All heights run outward along the elbow axis of a robot arm, from the arm's middle plane.

- Job: lead a braided wire harness, 8.4 mm thick, out of the inner link and hold its end, so that it winds up and down as the joint turns through 283°.
- Inner link, which the part turns with: bore 65 mm with its floor at 47.7. Under that is a shoulder 2.5 mm wide with two notches on one diameter, 3.5 mm deep and rounded to R4.5, which reach 32.2 mm from the axis.
- A ball bearing fills the same bore from 50.5.
- A fixed hollow trunnion surrounds the way out: bore 43 mm from 50.5 to 72, flared over the last 2.5 mm.
- A cover closes the space at 96.5.
- The harness is tied at 85, in line with a notch.
- Winding torque: take 0.5 N m.
- 200 a year.

Braid slides on this part for years, so I turn it from acetal and tumble the edges.

A 2 mm collar, 65.1 mm across, is pressed into the bore under the bearing and leaves it 0.8 mm. The press fit alone might creep, so two dogs 8.6 mm wide and 2.5 mm high sit in the notches. At 0.5 N m each takes about 8 N, or 1.6 MPa.

A 42 mm sleeve with a 1.5 mm wall passes the trunnion with 0.5 mm all round. Past the trunnion, at 77, it steps down to a 24 mm drum, which leaves room for the coil and bends the harness to no less than 16 mm. The drum ends at 95, 1.5 mm under the cover.

One side is milled away from 68 upward, to a flat 5 mm from the axis; there the harness comes out. Two 3 mm holes, 11 mm apart about the height of 85, take the tie.

The model, in build123d:

```python
"""J3 coil hub."""

import math
from collections import namedtuple
from build123d import *

UPPER_ARM = 440  # J2 to J3
PITCH = {3: 0.5, 4: 0.7, 5: 0.8, 6: 1, 8: 1.25, 10: 1.5, 12: 1.75, 32: 1.5}
CORE = {3: 2.5, 4: 3.3, 5: 4.2, 6: 5, 8: 6.8, 10: 8.5, 12: 10.2, 32: 30.5}
MOTOR3_AT = (-14, UPPER_ARM - 173.4)  # in the upper arm
Trunnion = namedtuple("Trunnion", "name journal bearing pilot flange thick pcd screw bore")
BIG_TRUNNION = Trunnion("Main", 50, 65, 66, 86, 4, 76, 4, 43)
BEARING_W = 7
BEARING_FLOAT = 0.3
TUBES = {"J1": (58, 34, 30, 131), "J4": (32, 18, 15.5, 81)}  # collar, outside, bore, length
TUBE_COLLAR = 3
CoilHub = namedtuple("CoilHub", "sill foot tie end angle spacing hand")
COIL_HUBS = {"J1": CoilHub(108, TUBE_COLLAR, 120.5, TUBES["J1"][3], -30, 11, -1), "J3": CoilHub(68, 77, 85, 95, 15, 11, -1),
             "J4": CoilHub(154, 162, 168, 225, 0, 7.5, 1), "J5": CoilHub(46, 50, 56.5, 63.5, 45, 7.5, 1)}
COIL_DRUM, COIL_WALL, COIL_COLLAR, COIL_GAP, COIL_WINDOW, TIE_HOLE = 24, 1.5, 2, 0.5, 5, 3  # the window is a flat, this far from the axis
DOG_H, DOG_PLAY, NOTCH_R, NOTCH_LAND = 2.5, 0.2, 4.5, 0.3  # two dogs under the collar sit in notches of the link's shoulder, which stop short of the bearing seat
LEAD = 0.5  # lead-in of bores and spigots
Fork = namedtuple("Fork", "joint side gap floor rim crown hub tail land screw at tail_at trunnion")
FORK3 = Fork("J3", 58, 60, 68, 80, 99, 52.5, 51, 8, 4, (0, UPPER_ARM), MOTOR3_AT, BIG_TRUNNION)
CUT = Mode.SUBTRACT
AHEAD = Plane.YZ


def polar(radius, angle, at=(0, 0)):
    return at[0] + radius * math.cos(math.radians(angle)), at[1] + radius * math.sin(math.radians(angle))


def circle_of(diameter, count, start=0, at=(0, 0)):
    return [polar(diameter / 2, start + 360 * k / count, at) for k in range(count)]


def corners(x, y, at=(0, 0)):
    return [(at[0] + i * x / 2, at[1] + j * y / 2) for i, j in ((-1, -1), (1, -1), (1, 1), (-1, 1))]


def heading(a, b):
    return math.degrees(math.atan2(b[1] - a[1], b[0] - a[0]))


def outline(points):
    """The sketch through corners (x, y) or (x, y, radius), counter-clockwise."""
    face = Face(Wire.make_polygon([p[:2] for p in points]))
    for x, y, radius in (p for p in points if len(p) == 3):
        face = face.fillet_2d(radius, [face.vertices().sort_by_distance((x, y, 0))[0]])
    return face


def prism(sketch, low, high, plane=Plane.XY):
    return Solid.extrude(plane.offset(low) * sketch, plane.z_dir * (high - low))


def rod(diameter, low, high, at=(0, 0), plane=Plane.XY):
    return plane * Solid.make_cylinder(diameter / 2, high - low, Plane((*at, low)))


def turned(profile, plane=Plane.XY):
    """A profile of (diameter, z) or (diameter, z, radius) corners, revolved."""
    return plane * Solid.revolve(Plane.XZ * outline([(p[0] / 2, *p[1:]) for p in profile]), 360, Axis.Z)


Bore = namedtuple("Bore", "name d top bottom at cored fit", defaults=((0, 0), False, False))  # a fit has a lead-in
Pocket = namedtuple("Pocket", "name circles top bottom cored", defaults=(False,))  # round its circles (x, y, r), counter-clockwise
Drilled = namedtuple("Drilled", "name points d top bottom")
Sunk = namedtuple("Sunk", "name points d top bottom")  # flat-bottomed
Countersunk = namedtuple("Countersunk", "name points d top bottom mouth")
Reamed = namedtuple("Reamed", "name points d top bottom")
Tapped = namedtuple("Tapped", "name points m top depth")
Backface = namedtuple("Backface", "name d z through")  # a seat for screw heads behind a bore
Spigot = namedtuple("Spigot", "name d top bottom clear root")
REAM_STOCK, BACKFACE_W = 0.2, 4


def rounded_box(width, height, radius, at=(0, 0)):
    return [(*p, radius) for p in corners(width - 2 * radius, height - 2 * radius, at)]


def belt_line(circles):
    """Where a line round the circles meets and leaves each of them, as angles."""
    leave = [heading(a, b) - math.degrees(math.acos((a[2] - b[2]) / math.dist(a[:2], b[:2]))) for a, b in zip(circles, circles[1:] + circles[:1])]
    return [(meet, meet + (out - meet) % 360) for meet, out in zip(leave[-1:] + leave[:-1], leave)]


def hull(circles):
    arcs = [[polar(c[2], t, c) for t in (a, (a + b) / 2, b)] for c, (a, b) in zip(circles, belt_line(circles))]
    return Face(Wire([e for a, b in zip(arcs, arcs[1:] + arcs[:1]) for e in (Edge.make_three_point_arc(*a), Edge.make_line(a[2], b[0]))]))


def tap_drill_depth(hole):
    return hole.depth + 1.5 * PITCH[hole.m] + 0.25


def drill_point(d):
    return d / 2 / math.tan(math.radians(59))


def removed(f):
    """The solids that a feature takes away."""
    drilled = lambda d, z: [(0, z - drill_point(d)), (d, z)]
    match f:
        case Bore():
            mouth = [(f.d, f.top - LEAD), (f.d + 2 * LEAD, f.top)] if f.fit else [(f.d, f.top)]
            return [Pos(f.at) * turned([(0, f.bottom), (f.d, f.bottom), *mouth, (0, f.top)])]
        case Pocket():
            return [prism(hull(f.circles), f.bottom, f.top)]
        case Backface():
            return [rod(f.d, f.z - BACKFACE_W, f.z)]
        case Spigot():
            return [turned([(f.d, f.bottom, f.root), (f.clear, f.bottom), (f.clear, f.top), (f.d - 4 * LEAD, f.top), (f.d, f.top - 2 * LEAD)])]
        case Drilled():
            hole = turned([*drilled(f.d, f.bottom), (f.d, f.top), (0, f.top)])
        case Countersunk():
            hole = turned([*drilled(f.d, f.bottom), (f.d, f.top - (f.mouth - f.d) / 2), (f.mouth, f.top), (0, f.top)])
        case Sunk():
            hole = rod(f.d, f.bottom, f.top)
        case Reamed():
            hole = turned([*drilled(f.d - REAM_STOCK, f.bottom - 0.6), (f.d - REAM_STOCK, f.bottom), (f.d, f.bottom), (f.d, f.top), (0, f.top)])
        case Tapped():
            hole = turned([*drilled(CORE[f.m], f.top - tap_drill_depth(f)), (CORE[f.m], f.top - f.depth), (f.m, f.top - f.depth), (f.m, f.top), (0, f.top)])
    return [Pos(p) * hole for p in f.points]


def machine(faces):
    """Cuts the features of each face, one after the other, from the part being built."""
    for plane, features in faces.values():
        for feature in features:
            add([plane * solid for solid in removed(feature)], mode=CUT)


def bearing_floor(fork):
    return fork.side - BEARING_W - 0.5 - BEARING_FLOAT - (COIL_COLLAR + COIL_GAP) * (fork.joint in COIL_HUBS)


def dog_line(seat, angle=0, play=0):
    """The round ends of a coil hub's two dogs, or of their notches."""
    return [(*p, NOTCH_R - play) for p in circle_of(seat - 2 * (NOTCH_LAND + NOTCH_R), 2, angle)]


def bush(profile, faces=None):
    """A turned piece from its outside and inside profiles, with its holes."""
    outside, inside = profile
    with BuildPart() as piece:
        revolve(Plane.XZ * outline([(d / 2, z) for d, z in inside + outside[::-1]]), Axis.Z)
        machine(faces or {})
    return piece.part


def coil_hub_profile(fork):
    """From the drum's end to the collar, which is pressed in under the bearing, and the ring that becomes its dogs."""
    hub, d, collar, low = COIL_HUBS[fork.joint], fork.trunnion.bore - 2 * COIL_GAP, fork.trunnion.bearing + 0.1, bearing_floor(fork)
    step = lambda wall: [(COIL_DRUM - 2 * wall, hub.foot - wall), (d - 2 * wall, hub.foot - wall)] * (d > COIL_DRUM)
    return ([(COIL_DRUM - 2 * LEAD, hub.end), (COIL_DRUM, hub.end - LEAD), *step(0), (d, low + COIL_COLLAR), (collar, low + COIL_COLLAR), (collar, low + LEAD), (collar - 2 * LEAD, low), (collar - 2 * LEAD, low - DOG_H)],
            [(COIL_DRUM - 2 * COIL_WALL, hub.end), *step(COIL_WALL), (d - 2 * COIL_WALL, low + COIL_WALL), (d, low), (d, low - DOG_H)])


def drum_faces(hub, d, drum):
    window = rounded_box(d + 8, d / 2, 4.5, (0, -hub.hand * (COIL_WINDOW + d / 4)))
    return {"end": (Plane.XY, [Pocket("window", window, hub.end, hub.sill)]),
            "side": (AHEAD, [Drilled("tie holes", [(0, hub.tie + side * hub.spacing / 2) for side in (-1, 1)], TIE_HOLE, drum / 2, drum / 2 - 2 * COIL_WALL)])}


def coil_hub_faces(fork):
    return drum_faces(COIL_HUBS[fork.joint], fork.trunnion.bore, COIL_DRUM)


def dogged(profile, faces, seat, z):
    """A turned hub whose ring, under z, is cut down to two dogs."""
    with BuildPart() as hub:
        add(bush(profile, faces))
        with BuildSketch(Plane.XY.offset(z)):
            Circle(seat / 2)
            add(hull(dog_line(seat, play=DOG_PLAY)), mode=CUT)
        extrude(amount=-DOG_H, mode=CUT)
    return hub.part


fork = FORK3

result = dogged(coil_hub_profile(fork), coil_hub_faces(fork), fork.trunnion.bearing, bearing_floor(fork))
```
